A plastic belt pulley has to pass 1.7 Nm, in both directions, to a 9.96 mm stainless shaft, and come off again when a belt is changed. This part is the metal core between them. With the shaft's end as datum, the pulley's plastic will be moulded round it from 1 to 14 mm; the shaft has a flat, 4 mm from its axis, from 14.5 to 24.5 mm; and a bearing tower begins at 26 mm. The fixing must not stand out where a hand or wire could catch it. The bay is mostly dry. 20,000 a year.

Plastic alone would creep under a set screw, so the core is free-cutting steel, turned from bar and zinc plated. It is 25 mm long, which fills the room up to 1 mm or so from the tower.

The bore is reamed to 10 mm and slides on the shaft with 0.04 mm of play. At 20 mm outside diameter the wall is 5 mm: enough thread for an M4 set screw, and a 6 mm long screw standing on the flat ends flush with the surface.

The screw's hole is 19.5 mm from the end, in the middle of the flat and clear of the plastic. Under the plastic the surface is knurled, so that the torque does not rest on adhesion. The ends are chamfered 0.3 mm.

The model, in CadQuery:

```python
"""Pulley hub. Knurled where the pulley is moulded on."""

import cadquery as cq

BUSH_BORE = 10
EDGE = 0.3
HUB_D = 20
HUB_LONG = 25
HUB_SCREW = 19.5

hub = (
    cq.Workplane("XY")
    .circle(HUB_D / 2)
    .extrude(HUB_LONG)
    .edges("%CIRCLE")
    .chamfer(EDGE)
    .faces(">Z")
    .workplane()
    .hole(BUSH_BORE)
)

screw_hole = (
    cq.Workplane("XZ")
    .center(0, HUB_SCREW)
    .circle(4 / 2)
    .extrude(-HUB_D)
)

result = hub.cut(screw_hole)
```
